- Closes the inner end of a drone's left wing panel and holds its joint to the body.
- Datum: root leading edge; s aft, h up, and distance outboard from the root face, in mm.
- Wing at the root: chord 248, 23.5 above and 4.5 below the chord line. At the tip, 583 outboard: chord 174, set 29 aft, 13.5 above and 3 below.
- Skins 0.5 thick begin 6 outboard.
- Joint: a 14 mm spar at (88, 10) and a 6 mm pin at (178, 5), both held here.
- Latch, fitted from above, 0.5 to 4.5 outboard: foot at s = 18 to 26 from h = 7 up; button at s = 47 to 55, which must stop at h = 11; tongue at s = 55 to 59, 2 thick (2.5 to 4.5 outboard), from h = 15 up. Its hook reaches inboard from the button, through the root face.
- At 3 g: 88 N lift and about 2 N m twist.
- 100 a year.

This rib is an outside surface, a bond flange and a latch housing at once, which points to powder-printed PA12. At 100 a year no mould would pay.

The first 6 mm carry the wing's full profile and show as a cap. The next 8 mm step in by the skin and its bond line and form a plug between the skins. Spar and pin sit in holes 0.15 mm over their diameters, for adhesive. Powder printing can miss by more than that, so a tight hole is reamed to 14.15 or 6.15 mm before bonding. Spar and pin are 90 mm apart, so a 2 N m twist loads the pin with about 22 N.

The latch lies in a recess open to the top, 4.65 mm deep at the glued foot and 4.9 mm beside the spring and button. Its floor at h = 11 stops the button, so a hard thumb can't overbend the spring. A groove guides the tongue with 0.4 mm of play outboard and takes the latch's pull.

Three pockets from inside the panel lighten the middle. They leave a 1.5 mm wall at the root face and nearly 3 mm round the spar.

The part in CadQuery (millimetres):

```python
"""Left root rib. x is s and z is h; the root face lies at y = -227, and outboard is -y."""

import math
import cadquery as cq

SIDES = (-1, 1)  # left, right
GLUE = 0.15
SKIN = 0.5
EDGE = 0.5
FRAME_Y = 218
FRAME_HALF = 9
FRAME_OUT = FRAME_Y + FRAME_HALF
WING_ROOT, WING_TIP = (FRAME_OUT, 0, 248, 23.5, 4.5), (810, 29, 174, 13.5, 3)
CAP, PLUG = 6, 8  # end ribs: what shows, and what lies inside the skins
RIB_NOSE, RIB_END = 0.03, 0.8  # shares of the chord
SPAR_AT = (88, 10)
SPAR_D = 14
PIN_AT = (178, 5)
PIN_D = 6
CATCH_S = 51
CATCH_WIDE = 8
CATCH_PLAY = 0.4
CATCH_STOP = 11
CATCH_ROOM = 1
TONGUE = (4, 2, 7.5)


def across(y):
    """The workplane of a side view at y; what is extruded from it by a positive amount goes to the left."""
    return cq.Workplane("XZ", origin=(0, y, 0))


def spline(points):
    return cq.Edge.makeSpline([cq.Vector(*p) for p in points], parameters=list(range(len(points))))


def ring(*runs):
    """A closed wire: each run is a smooth curve, and straight lines join them."""
    edges = []
    for run, following in zip(runs, runs[1:] + runs[:1]):
        edges.append(spline(run))
        if math.dist(run[-1], following[0]) > 1e-4:
            edges.append(cq.Edge.makeLine(cq.Vector(*run[-1]), cq.Vector(*following[0])))
    return cq.Wire.assembleEdges(edges)


def rounded(corners):
    """A sketch inside corners (u, v, radius)."""
    points = [(u, v) for u, v, _ in corners]
    sketch = cq.Sketch().polygon(points + points[:1])
    for u, v, radius in corners:
        sketch = sketch.vertices(cq.selectors.NearestToPointSelector((u, v, 0))).fillet(radius).reset()
    return sketch


def foil_point(section, side, t, inset=0.0):
    """A point of an aerofoil at t, the root of the share of its chord; side 1 is the top. NACA four-digit law."""
    y, lead, chord, upper, lower = section
    high = upper if side > 0 else lower
    rise = high * (2.969 * t - 1.26 * t ** 2 - 3.516 * t ** 4 + 2.843 * t ** 6 - 1.036 * t ** 8) + EDGE * t * t
    way = math.atan2(high * (2.969 - 2.52 * t - 14.064 * t ** 3 + 17.058 * t ** 5 - 8.288 * t ** 7) + 2 * EDGE * t, 2 * chord * t)
    return lead + chord * t * t + inset * math.sin(way), y, side * (rise - inset * math.cos(way))


def foil_t(section, s):
    return math.sqrt((s - section[1]) / section[2])


def foil_run(section, side, t0, t1, inset=0.0):
    return [foil_point(section, side, t0 + (t1 - t0) * k / 14, inset) for k in range(15)]


def foil_wire(section, t0=0, t1=1, inset=0.0):
    """The outline of an aerofoil between two values of t."""
    return ring(foil_run(section, 1, t0, t1, inset), foil_run(section, -1, t1, t0, inset))


def lightening(section, s0, s1, rim):
    """A hole in a rib from s0 to s1, in s, h."""
    (low0, high0), (low1, high1) = [[foil_point(section, side, foil_t(section, s), rim)[2] for side in SIDES] for s in (s0, s1)]
    radius = min(2, 0.4 * (high0 - low0), 0.4 * (high1 - low1))
    return rounded([(s0, low0, radius), (s1, low1, radius), (s1, high1, radius), (s0, high0, radius)])


def wing_section(y):
    share = (y - WING_ROOT[0]) / (WING_TIP[0] - WING_ROOT[0])
    return tuple(a + (b - a) * share for a, b in zip(WING_ROOT, WING_TIP))


def wing_room(y):
    """The room between the two skins, less the bond line."""
    section = wing_section(y)
    s0, s1 = (section[1] + share * section[2] for share in (RIB_NOSE, RIB_END))
    return foil_wire(section, foil_t(section, s0), foil_t(section, s1), SKIN + GLUE)


def make_right_root_rib():
    y, stop, end = WING_ROOT[0], CATCH_STOP, CATCH_S + CATCH_WIDE / 2 + CATCH_ROOM
    cap = cq.Solid.makeLoft([foil_wire(wing_section(at)) for at in (y, y + CAP)], True)
    plug = cq.Solid.makeLoft([wing_room(at) for at in (y + CAP, y + CAP + PLUG)], True)
    rib = cq.Workplane(obj=cap).union(cq.Workplane(obj=plug))

    rib = rib.cut(
        across(y)
        .moveTo(*SPAR_AT).circle((SPAR_D + GLUE) / 2)
        .moveTo(*PIN_AT).circle((PIN_D + GLUE) / 2)
        .extrude(-(CAP + PLUG))
    )

    # pockets from inside the panel, but for the aft one (s = 184 to 220), which is cut from the root face
    for s0, s1, h0, h1 in ((62, 78, 20, 20.5), (98, 132, 20, 17.5), (135, 171, 17.8, 12.7)):
        pocket = rounded([(s0, -1, 2), (s1, -1, 2), (s1, h1, 2), (s0, h0, 2)])
        rib = rib.cut(across(y + 1.5).placeSketch(pocket).extrude(-20))
    rib = rib.cut(across(y).placeSketch(lightening(WING_ROOT, 184, 220, 1.4)).extrude(1.2 - CAP))
    nose = rounded([(16, -0.5, 2), (58, -1, 2), (58, 20, 2), (34, 17, 20), (16, 12, 2)])
    rib = rib.cut(across(y + CAP + 0.5).placeSketch(nose).extrude(-20))

    # recess for the catch; its floor is the button's stop
    rib = rib.cut(
        across(y)
        .polyline([(18 - GLUE, 7), (26 + GLUE, 7), (26 + GLUE, stop), (end, stop), (end, 30), (18 - GLUE, 30)])
        .close()
        .extrude(-(4.5 + GLUE))
    )
    # room to slide beside leaf and tongue
    return rib.cut(
        across(y + 4.5 + CATCH_PLAY)
        .polyline([(26 + GLUE, stop), (end + TONGUE[0], stop), (end + TONGUE[0], 30), (26 + GLUE, 30)])
        .close()
        .extrude(TONGUE[1] + CATCH_PLAY + 0.3)
    )


result = make_right_root_rib().mirror("XZ")
```
